Needed 200,000 times a year, this lid closes a mini quadcopter's body, which is 46 long and 24 wide, from a seam at z 13 (mm from the middle at ground level, y to the tail), with 1.4 mm screws rising from below at (±8, -20.3) and (±10.35, 8.9). It covers hinge blocks that reach x ±19.8 within y ±5 and the beams' cams, which turn in them up to z 19.9, holds down a circuit board with its top at z 18.4 and rear edge at y 19.9, and keeps 0.55 mm motor leads and 0.3 mm lamp leads from pulling on their joints inboard of x ±9. On its crown it takes a coloured strip 9.6 wide at the nose and 7.2 at y 10, with 1.3 pegs at y -7 and 4, and behind that an infrared receiver of 5 x 2.8 x 6.95, facing forward from y 10.9 on z 24.15, which must survive crashes; the tail stays open for a 17 x 6 cell, its socket and a switch slider. Ahead of y -12.5, a scoop in the strip and an infrared emitter's socket behind its nose hang into the body, down to z 19.4.

A visible lid with thin ribs suits ABS, injection moulded upward from the seam, with walls of 1.05 and a crown of 1.15. The side wings reach x ±20, just past the hinge blocks, and the core steps up under them, so they need no slides.

Ribs at the tail end at z 18.4 and hold the board's rear edge down. On each flank a rib ends 0.45 above the board. It squeezes the 0.55 leads by 0.1, so a tug stops there and not at the solder. The 0.3 lamp leads pass under the same rib but lie 0.15 loose, so it doesn't hold them: a drop of glue fixes them to the board at x ±8, between the rib and their joints, before the lid goes on. Under the rib, a drop would hold the lid up.

The receiver sits in a collar 6.4 wide, in a pocket about 5.15 x 2.95 at its floor. The front sill is low, to leave the eye free, and a backrest rises to z 28 against knocks. The strip's bed has three windows: ahead of, between and behind its peg holes. Of the fourteen grooves in the deck, 0.6 wide, twelve break through at their far ends as vents. The pair at x ±6.7 in the nose runs under the canopy's edge, where a through cut would open only a sliver of about 0.2 x 0.5, too fine a point of steel to last in the mould. These two stay plain grooves 0.35 deep.

The model, in CadQuery:

```python
"""Upper shell."""

import math
import cadquery as cq

SIDES = (1, -1)
DRAFT = 1.0
WALL = 1.05  # ABS shells; the least that fills
PLAY = 0.1  # between mouldings, on each side
HINGE_X, HINGE_Z = 16.5, 17.5
PILOT = 1.15
BOSS = 3.3
BELLY, SEAM = 10.0, 13.0
NOSE, TAIL = -24.0, 22.0
NOSE_CORNER, WAIST, TAIL_CORNER = (11.1, -22.0), (12.0, 4.0), (11.6, 20.8)
CORNER_R = 1.4
SHOULDER_Z, SHOULDER_SLOPE = 19.2, 2.2  # foot of the bevel round the deck; it falls toward the tail, in degrees
DECK_Z, DECK_SLOPE, DECK_INSET = 21.85, 1.0, 1.3
CANOPY_Y = (-26, -19, -12, -6, 0, 6, 12, 18, 24)
CANOPY_ROWS = (  # x, then the canopy's height at each of CANOPY_Y
    (0, (21.7, 23.7, 24.8, 25.3, 25.5, 25.2, 24.4, 23.1, 21.4)),
    (4.4, (21.5, 23.4, 24.5, 25.0, 25.2, 24.9, 24.2, 22.8, 21.1)),
    (8.8, (20.2, 22.0, 23.1, 23.7, 23.9, 23.6, 22.7, 21.3, 19.4)),
    (13.2, (16.0, 18.0, 20.0, 21.3, 22.1, 21.3, 20.0, 18.0, 16.0)),
    (17.6, (15.0, 17.0, 19.0, 20.4, 21.1, 20.4, 19.0, 17.0, 15.0)),
    (22, (14.5, 16.3, 18.4, 19.8, 20.3, 19.8, 18.4, 16.3, 14.5)))
ROOF = 1.15  # the canopy's wall, measured upright
WING_TIP, WING_HALF, WING_ROOT = 20.0, 5.5, 6.9
WING_FRONT = ((5.6, -21.9), (7.1, -17.8), (9.2, -12.6), (11.2, -7.4), (13.6, -WING_HALF))
WING_REAR = ((13.6, WING_HALF), (11.0, 7.2), (8.2, 11.4), (5.8, 16.0), (4.2, 19.8))
VENT_W, VENT_DEPTH = 0.6, 0.35
NOSE_VENTS, NOSE_VENT_Y = ((6.7, None), (7.85, -17.4), (9.0, -14.6)), (-20.9, -10)  # x of each groove, and y from which it is open; the canopy would leave the first only a sliver, so it stays shut
TAIL_VENTS, TAIL_VENT_Y = ((5.2, 17.9), (6.5, 17.9), (7.8, 17.9), (9.1, 17.9)), (8.5, 19.2)
NOSE_SCREW, TAIL_SCREW = (8.0, -20.3), (10.35, 8.9)
SHELL_PILOT_DEPTH = 5.0
STRIP_ROWS = ((-24.15, SEAM, 4.8), (-24.05, 16.3, 4.76), (-23.95, 19.2, 4.72), (-23.55, 21.3, 4.7), (-22.4, 22.8, 4.72), (-20.3, 23.8, 4.8), (-17, 24.6, 4.9),
              (-12.5, 25.3, 4.95), (-7, 25.8, 4.9), (-1, 25.9, 4.65), (5, 25.4, 4.15), (10, 24.6, 3.6))
STRIP_THICK = 1.2
STRIP_GAP = 0.1
STRIP_PEGS, PEG_D, PEG_END = (-7.0, 4.0), 1.3, 23.0
BED_WINDOWS = ((3.4, -12.0, -8.8), (3.1, -5.2, 2.2), (2.4, 5.8, 9.0))  # half width and ends: the strip's bed is open between its pegs
WINDOW_HALF, WINDOW_SILL, WINDOW_BACK = 5.1, 19.2, -11.2  # in the shell, under the scoop
GROOVE_ROWS = ((14.6, 5.3, -23.1), (20.1, 5.55, -22.8), (22.8, 5.65, -21.7))  # z, outer edge and floor of the groove on each side of the strip
RECEIVER_W = 5.0
RECEIVER_H = 6.95
RECEIVER_L = 2.8
RECEIVER_Y = 10.9
RECEIVER_TOP = 31.1
RECEIVER_Z = RECEIVER_TOP - RECEIVER_H
COLLAR_W, COLLAR_Y, COLLAR_TOP, COLLAR_BOW, SILL_DROP = 6.4, (10.2, 14.4), 25.5, 0.5, 0.4  # the receiver's socket on the deck
BACKREST_HALF, BACKREST_TOP = 2.3, 28.0
CHEEK_IN = 3.8
LOBE_R = 2.5
WING_RELIEF = 0.25  # under the wing, over the cams
BAY_HALF = 8.8
BAY_TOP = 17.6
BAY_LEAD_IN = 0.6
GRIP_AT, GRIP_R = (12.3, 22.3), 5.0  # finger notches at the tail's corners
BOARD_T = 0.8
FLIGHT_Z = BAY_TOP
BOARD_TOP = FLIGHT_Z + BOARD_T
FLIGHT_HALF = 9.7
FLIGHT_Y = (-18.2, 19.9)
HOLD_X = (-8.65, -2.95, 8.65)
HOLD_Y = 19.3
SOCKET_X = 1.4
SOCKET_W = 6.2
SOCKET_H = 3.0
SWITCH_AT = (-5.8, 16.4)
SWITCH_TRAVEL = 1.5
SLIDER_W = 3.0
SLIDER_H = 1.5
SWITCH_NOTCH = SLIDER_W + SWITCH_TRAVEL + 2 * PLAY
CLAMP_X = 9.0
MOTOR_WIRE = 0.55
TONGUE_HALF = 3.7


def lean(height, degrees=DRAFT):
    return abs(height) * math.tan(math.radians(degrees))


def block(x, y, z):
    """A box between two values on each axis."""
    return cq.Workplane(origin=(min(x), min(y), min(z))).box(*(abs(b - a) for a, b in (x, y, z)), centered=False)


def post(x, y, z0, z1, d, draft=0.65):
    """A round boss or cored hole, d across at z0, that narrows toward z1."""
    height, foot, up = abs(z1 - z0), cq.Vector(x, y, z0), cq.Vector(0, 0, 1 if z1 > z0 else -1)
    if draft:
        return cq.Workplane(obj=cq.Solid.makeCone(d / 2, d / 2 - lean(height, draft), height, foot, up))
    return cq.Workplane(obj=cq.Solid.makeCylinder(d / 2, height, foot, up))


def prism_y(points, y0, y1):
    """A polygon of (x, z), drawn out along y."""
    return cq.Workplane("XZ", origin=(0, y0, 0)).polyline(points).close().extrude(y0 - y1)


def prism_x(points, x0, x1):
    """A polygon of (y, z), drawn out along x."""
    return cq.Workplane("YZ", origin=(x0, 0, 0)).polyline(points).close().extrude(x1 - x0)


def rib(x, y, z0, z1, draft=0.6):
    """A wall or rib with these limits at z0, that narrows toward z1."""
    (x0, x1), (y0, y1) = sorted(x), sorted(y)
    d = lean(z1 - z0, draft)
    return (cq.Workplane(origin=((x0 + x1) / 2, (y0 + y1) / 2, z0))
            .rect(x1 - x0, y1 - y0)
            .workplane(offset=z1 - z0)
            .rect(x1 - x0 - 2 * d, y1 - y0 - 2 * d)
            .loft(ruled=True))


def loft(wires, ruled=False):
    return cq.Workplane(obj=cq.Solid.makeLoft(wires, ruled))


def between(rows, count):
    """So many rows at even steps along the first column, on curves through the given rows that never overshoot them."""
    steps = [b[0] - a[0] for a, b in zip(rows, rows[1:])]
    rates = [[(v - u) / h for u, v in zip(a, b)] for a, b, h in zip(rows, rows[1:], steps)]
    slopes = [rates[0], *([2 * p * q / (p + q) if p * q > 0 else 0 for p, q in zip(a, b)] for a, b in zip(rates, rates[1:])), rates[-1]]
    out = []
    for i in range(count):
        s, k = i * sum(steps) / (count - 1), 0
        while k < len(steps) - 1 and s > steps[k]:
            s, k = s - steps[k], k + 1
        t, h = s / steps[k], steps[k]
        out.append([(1 + 2 * t) * (1 - t) ** 2 * a + t * (1 - t) ** 2 * h * p + t * t * (3 - 2 * t) * b + t * t * (t - 1) * h * q
                    for a, b, p, q in zip(rows[k], rows[k + 1], slopes[k], slopes[k + 1])])
    return out


def body_plan(z, inset=0.0, slope=0.0):
    """The body's outline at height z, on a plane that falls toward the tail."""
    front, rear = (NOSE_CORNER[0] - inset, NOSE_CORNER[1] + 0.85 * inset), (TAIL_CORNER[0] - inset, TAIL_CORNER[1] - 0.85 * inset)
    waist, other = (WAIST[0] - inset, WAIST[1]), lambda p: (-p[0], p[1])
    outline = (cq.Workplane()
               .moveTo(*other(front))
               .threePointArc((0, NOSE + inset), front)
               .threePointArc(waist, rear)
               .threePointArc((0, TAIL - inset), other(rear))
               .threePointArc(other(waist), other(front))
               .close())
    plan = cq.Face.makeFromWires(outline.val())
    plan = plan.fillet2D(max(CORNER_R - inset, 0.6), plan.Vertices())
    return plan.outerWire().moved(cq.Location((0, 0, z), (1, 0, 0), -slope))


def cabin(wall=0.0):
    """The upper body from the seam to the deck; with a wall, the room inside it."""
    return loft([body_plan(SEAM - bool(wall), wall), body_plan(SHOULDER_Z - 0.3 * wall, wall + lean(SHOULDER_Z - SEAM, 1.2), SHOULDER_SLOPE),
                 body_plan(DECK_Z - wall, DECK_INSET + 0.65 * wall, DECK_SLOPE)], ruled=True)


def dome(drop=0.0):
    """All that lies under the canopy's sweep, or so far below it."""
    rows = [(-x, heights) for x, heights in CANOPY_ROWS[:0:-1]] + list(CANOPY_ROWS)
    sections = []
    for x, heights in rows:
        arch = [(y, z - drop) for y, z in zip(CANOPY_Y, heights)]
        section = (cq.Workplane("YZ", origin=(x, 0, 0))
                   .spline(arch, parameters=list(CANOPY_Y))
                   .lineTo(CANOPY_Y[-1], BELLY)
                   .lineTo(CANOPY_Y[0], BELLY)
                   .close())
        sections.append(section.val())
    return loft(sections)


def canopy_prism(inset=0.0, bottom=SHOULDER_Z - 0.8):
    """The canopy's star-shaped outline, stood upright: a wing to each side, a point to the nose and one to the tail."""
    front = [(x - 0.9 * inset, y + inset * (0.4 if 5.5 < x < 12 else 1)) for x, y in WING_FRONT]
    rear = [(x - 0.85 * inset, y - inset * (0.5 if 4.5 < x < 12 else 1)) for x, y in WING_REAR]
    return (cq.Workplane(origin=(0, 0, bottom))
            .moveTo(0, front[0][1])
            .lineTo(*front[0])
            .spline(front[1:], tangents=[(0.4, 1), (1, 0)], includeCurrent=True)
            .lineTo(WING_TIP - inset, front[-1][1])
            .lineTo(WING_TIP - inset, rear[0][1])
            .lineTo(*rear[0])
            .spline(rear[1:], tangents=[(-1, 0), (-0.4, 1)], includeCurrent=True)
            .lineTo(0, rear[-1][1])
            .close()
            .extrude(RECEIVER_TOP - bottom)
            .mirror("YZ", union=True))


def strip_stations():
    """Planes across the centre strip, with x across it and y out of it, and its half width at each."""
    run = [0]
    for a, b in zip(STRIP_ROWS, STRIP_ROWS[1:]):
        run.append(run[-1] + math.dist(a[:2], b[:2]))
    rows = [r[1:] for r in between([(s, *r) for s, r in zip(run, STRIP_ROWS)], 25)]
    stations = []
    for k, (y, z, half) in enumerate(rows):
        a, b = rows[max(k - 1, 0)], rows[min(k + 1, len(rows) - 1)]
        along = (0, 0, 1) if k == 0 else (0, 1, 0) if k == len(rows) - 1 else (0, b[0] - a[0], b[1] - a[1])
        stations.append((cq.Plane(origin=(0, y, z), xDir=(-1, 0, 0), normal=along), half))
    return stations


def strip_band(wider, low, high):
    """A band that follows the centre strip behind its scoop, between two levels measured from its crown."""
    return loft([cq.Wire.makePolygon([cq.Vector(half + wider, low, 0), cq.Vector(half + wider, high, 0),
                                      cq.Vector(-half - wider, high, 0), cq.Vector(-half - wider, low, 0)], close=True).moved(cq.Location(plane))
                 for plane, half in strip_stations() if plane.origin.y > WINDOW_BACK - 2.5])


def finger_notches(bottom, top):
    """At the tail's corners, where finger and thumb take the cell by its sides."""
    return [post(s * GRIP_AT[0], GRIP_AT[1], bottom, top, 2 * GRIP_R, DRAFT) for s in SIDES]


def shell_openings():
    """In the tail: the cell's way in with its lead-in, the finger notches, and the notches for the socket and the switch's slider."""
    x, behind, mouth = SWITCH_AT[0], TAIL + 1, TAIL - WALL
    return [prism_x([(HOLD_Y - 0.5, SEAM - 1), (behind, SEAM - 1), (behind, BAY_TOP + (behind - mouth) * BAY_LEAD_IN / WALL), (mouth, BAY_TOP), (HOLD_Y - 0.5, BAY_TOP)], -BAY_HALF - 0.3, BAY_HALF + 0.3),
            *finger_notches(SEAM - 1, BAY_TOP - PLAY),
            rib((SOCKET_X - SOCKET_W / 2 - 0.2, SOCKET_X + SOCKET_W / 2 + 0.2), (FLIGHT_Y[1] - 0.2, behind), SEAM, FLIGHT_Z + SOCKET_H + PLAY),
            rib((x - SWITCH_NOTCH / 2 - 0.1, x + SWITCH_NOTCH / 2 + 0.1), (HOLD_Y - 0.2, behind), SEAM, BOARD_TOP + SLIDER_H + PLAY)]


def nose_groove(side):
    """The groove between the centre strip and the nose."""
    inner = side * STRIP_ROWS[0][2]
    return loft([cq.Wire.makePolygon([cq.Vector(inner, NOSE - 1, z), cq.Vector(side * x, NOSE - 1, z), cq.Vector(side * x, y, z), cq.Vector(inner, y, z)], close=True)
                 for z, x, y in GROOVE_ROWS], ruled=True)


def receiver_pocket():
    """The receiver's room in its collar."""
    return rib((-RECEIVER_W / 2 - 0.15, RECEIVER_W / 2 + 0.15), (RECEIVER_Y - 0.15, RECEIVER_Y + RECEIVER_L + 0.15), RECEIVER_TOP, RECEIVER_Z)


def receiver_collar():
    """The receiver's socket: two cheeks, a lower, bowed sill in front, and a backrest that takes knocks."""
    (front, rear), half, sill, foot = COLLAR_Y, COLLAR_W / 2, RECEIVER_W / 2 - 0.2, RECEIVER_Z - 0.6
    cheek = front + COLLAR_BOW / 2
    return (cq.Workplane(origin=(0, 0, foot))
            .moveTo(sill, cheek)
            .lineTo(half, cheek)
            .lineTo(half, rear)
            .lineTo(-half, rear)
            .lineTo(-half, cheek)
            .lineTo(-sill, cheek)
            .threePointArc((0, front - COLLAR_BOW / 4), (sill, cheek))
            .close()
            .extrude(COLLAR_TOP - foot)
            .cut(block((-sill, sill), (front - 1, RECEIVER_Y), (COLLAR_TOP - SILL_DROP, COLLAR_TOP)))
            .union(rib((-BACKREST_HALF, BACKREST_HALF), (RECEIVER_Y + RECEIVER_L, RECEIVER_Y + RECEIVER_L + WALL + 0.2), foot, BACKREST_TOP)))


def strip_seats():
    """The centre strip's recess in the nose, the window under its scoop, and its bed along the crown."""
    back = lambda row: row[0] + STRIP_THICK + PLAY
    ring = lambda half, y, z: cq.Wire.makePolygon([cq.Vector(-half, NOSE - 1, z), cq.Vector(half, NOSE - 1, z), cq.Vector(half, y, z), cq.Vector(-half, y, z)], close=True)
    return [loft([ring(STRIP_ROWS[0][2] + 0.15, back(STRIP_ROWS[0]), SEAM), ring(WINDOW_HALF, back(STRIP_ROWS[2]), WINDOW_SILL)], ruled=True),
            block((-WINDOW_HALF, WINDOW_HALF), (NOSE - 1, WINDOW_BACK), (WINDOW_SILL, RECEIVER_TOP)), strip_band(STRIP_GAP, -STRIP_THICK, 1.0)]


def shell_room(part=1.0):
    """The room in the upper shell and under its wings, at that part of the wall's thickness."""
    outline = canopy_prism(part * WALL)
    for s in SIDES:
        outline = outline.union(rib((s * (FLIGHT_HALF - 0.4), s * (WING_TIP + 1)), (-WING_ROOT, WING_ROOT), SEAM - 1, RECEIVER_TOP))
    return cabin(part * WALL).union(dome(part * ROOF).intersect(outline))


def lead_clamp(side):
    """The rib that clamps the motors' leads on the board's edge; its foot is bevelled away from the solder joints. The lamps' thinner leads lie loose under it, and are glued to the board inboard of it."""
    foot, inner, outer = BOARD_TOP + MOTOR_WIRE - PLAY, FLIGHT_HALF - WALL, FLIGHT_HALF + 0.05
    section = ((inner, RECEIVER_Z), (inner + 0.05, foot + 0.7), (CLAMP_X, foot), (outer - 0.05, foot), (outer, RECEIVER_Z))
    return (prism_y([(side * x, z) for x, z in section], -TONGUE_HALF, TONGUE_HALF)
            .intersect(rib((0, side * WING_TIP), (-TONGUE_HALF + 0.02, TONGUE_HALF - 0.02), RECEIVER_Z, foot - 1)))


def deck_block(x, y, z):
    """A block that lies on the sloping deck, with z measured from it."""
    return block(x, y, z).rotate((0, 0, 0), (1, 0, 0), -DECK_SLOPE).translate((0, 0, DECK_Z))


vents = ((NOSE_VENTS, NOSE_VENT_Y), (TAIL_VENTS, TAIL_VENT_Y))

room = shell_room()
room = room.cut(strip_band(0.55, -STRIP_THICK - WALL, -STRIP_THICK + 0.1).intersect(block((-9, 9), (WINDOW_BACK, TAIL), (SEAM, RECEIVER_TOP))))  # walls behind the centre strip
room = room.cut(rib((-WINDOW_HALF - 0.9, WINDOW_HALF + 0.9), (NOSE, NOSE + STRIP_THICK + WALL + 0.15), DECK_Z + 1, SEAM))
room = room.cut(block((-COLLAR_W / 2 - 0.4, COLLAR_W / 2 + 0.4), (STRIP_ROWS[-1][0] - 0.2, RECEIVER_Y), (STRIP_ROWS[-1][1] - STRIP_THICK - WALL - 0.1, RECEIVER_TOP)))  # closes the strip's bed
for x in HOLD_X:  # hold the board down, and the switch's slider in
    room = room.cut(block((x - WALL / 2, x + WALL / 2), (HOLD_Y, TAIL), (BOARD_TOP, DECK_Z + 1)))
for s in SIDES:
    for places, span in vents:  # the deck is thicker under its grooves
        pad = deck_block((s * (places[0][0] - VENT_W), s * WAIST[0]), (span[0] - 1, span[1] + 1.5), (-WALL - VENT_DEPTH, 0))
        room = room.cut(pad.cut(canopy_prism(WALL - 0.2)))
    for x, y in (NOSE_SCREW, TAIL_SCREW):
        room = room.cut(post(s * x, y, DECK_Z + 1, SEAM, BOSS + 0.1))
    room = room.cut(rib((s * WINDOW_HALF, s * NOSE_CORNER[0]), (NOSE, NOSE_SCREW[1] - 0.6), DECK_Z + 1, SEAM))
    room = room.cut(lead_clamp(s))
    room = room.union(dome(ROOF - WING_RELIEF).intersect(block((s * (HINGE_X - LOBE_R), s * (HINGE_X + 1)), (-CHEEK_IN, CHEEK_IN), (HINGE_Z, RECEIVER_TOP))))

shell = cabin()
for s in SIDES:  # vents: grooves in the deck, all but the first pair open to the inside at their far ends
    for places, span in vents:
        for x, y in places:
            across = (s * (x - VENT_W / 2), s * (x + VENT_W / 2))
            shell = shell.cut(deck_block(across, span, (-VENT_DEPTH, 1)))
            if y is not None:
                shell = shell.cut(deck_block(across, (y, span[1]), (-WALL - VENT_DEPTH - 0.1, 0)))
shell = shell.union(dome().intersect(canopy_prism()))
shell = shell.cut(room)
for seat in strip_seats():
    shell = shell.cut(seat)
for half, *ends in BED_WINDOWS:
    shell = shell.cut(block((-half, half), ends, (DECK_Z, RECEIVER_TOP)))
for s in SIDES:
    shell = shell.cut(nose_groove(s))
for y in STRIP_PEGS:
    shell = shell.cut(post(0, y, PEG_END - 1, RECEIVER_TOP, PEG_D + PLAY, 0))
shell = shell.union(receiver_collar())
shell = shell.cut(receiver_pocket())
shell = shell.cut(block((-RECEIVER_W / 2 + PLAY, RECEIVER_W / 2 - PLAY), (RECEIVER_Y + 0.7, RECEIVER_Y + RECEIVER_L - 0.7), (DECK_Z, RECEIVER_Z)))  # for its legs
for opening in shell_openings():
    shell = shell.cut(opening)
for s in SIDES:
    for x, y in (NOSE_SCREW, TAIL_SCREW):
        shell = shell.cut(post(s * x, y, SEAM, SEAM + SHELL_PILOT_DEPTH, PILOT))

result = shell
```
